- Front plate of a robot's camera housing, with a window that a small wiper keeps clean.
- Datum: the housing's centre. Its end is 84 × 94 mm with arched top and bottom, and has M3 threads on a 70 × 46 mm rectangle. A rubber gasket, 1.6 mm when pressed, lies between.
- Lens: 40 mm diameter, 6 mm above the datum, 1 mm inside the housing's end.
- Window glass: 46 mm diameter, 2 mm thick, bonded in.
- Wiper motor: an M8 × 0.75 nose, 7 mm long, 31 mm below the datum. Its blade sweeps 86° over the glass from 18 to 54 mm out, pressed on with 1 N.
- Hose water, IP55, and mud.
- 50 a year.

The blade must cross from plate to glass without a step, so the glass lies flush in a recess 46.2 mm wide and 2 mm deep. Behind it a 42 mm opening clears the lens and leaves a ledge of 2.1 mm for the adhesive.

The plate is 7 mm thick, so the motor's whole nose finds thread. That also makes it stiff enough to press the gasket evenly with four screws. The threaded hole stands almost 10 mm below the glass recess, so neither weakens the other.

The screw heads sink 3.2 mm into 6 mm counterbores, with 3.8 mm of metal left beneath them. The front edge is rounded to 2 mm.

It is milled from 6061-T6 plate in one clamping from the front, as every recess opens that way. Powder coating follows, with the glass seat masked so that the adhesive grips metal, and the M8 thread plugged, as powder on its flanks would keep the motor's nose out. The nose goes in with thread sealant, since its hole opens into the housing. The blade stops 6 mm short of the glass's top edge, which stays unwiped.

The part in CadQuery (millimetres):

```python
"""Camera face. The origin lies on the plate's back, in line with the housing's centre; +y is up, +z the front."""

import cadquery as cq

POD_W = 84
POD_H = 94
POD_FLANK = 56
POD_PLATE = 7
POD_EDGE_R = 2
POD_SINK = 3.2
POD_SCREWS = (70, 46)
LENS_WINDOW = 46
LENS_Z = 6
GLASS_T = 2
WIPER_Z = -31
CLEAR = {2: 2.4, 3: 3.4, 4: 4.5, 5: 5.5, 6: 6.6}


def pod_plate(window=0, rise=0):
    x, y, top = POD_W / 2, POD_FLANK / 2, POD_H / 2
    plate = (
        cq.Workplane("XY")
        .moveTo(x, y)
        .threePointArc((0, top), (-x, y))
        .lineTo(-x, -y)
        .threePointArc((0, -top), (x, -y))
        .close()
        .extrude(POD_PLATE)
        .edges("|Z")
        .fillet(10)
        .faces(">Z")
        .edges()
        .fillet(POD_EDGE_R)
        .faces(">Z")
        .workplane(origin=(0, 0, POD_PLATE))
        .rarray(*POD_SCREWS, 2, 2)
        .cboreHole(CLEAR[3], 6, POD_SINK)
    )
    if window:
        plate = (
            plate.faces(">Z")
            .workplane(origin=(0, rise, POD_PLATE))
            .cboreHole(window - 4, window + 0.2, GLASS_T)
        )
    return plate


def make_camera_face():
    return (
        pod_plate(LENS_WINDOW, LENS_Z)
        .faces(">Z")
        .workplane(origin=(0, WIPER_Z, POD_PLATE))
        .hole(8)  # M8 x 0.75 for the wiper motor's nose
    )


result = make_camera_face()
```
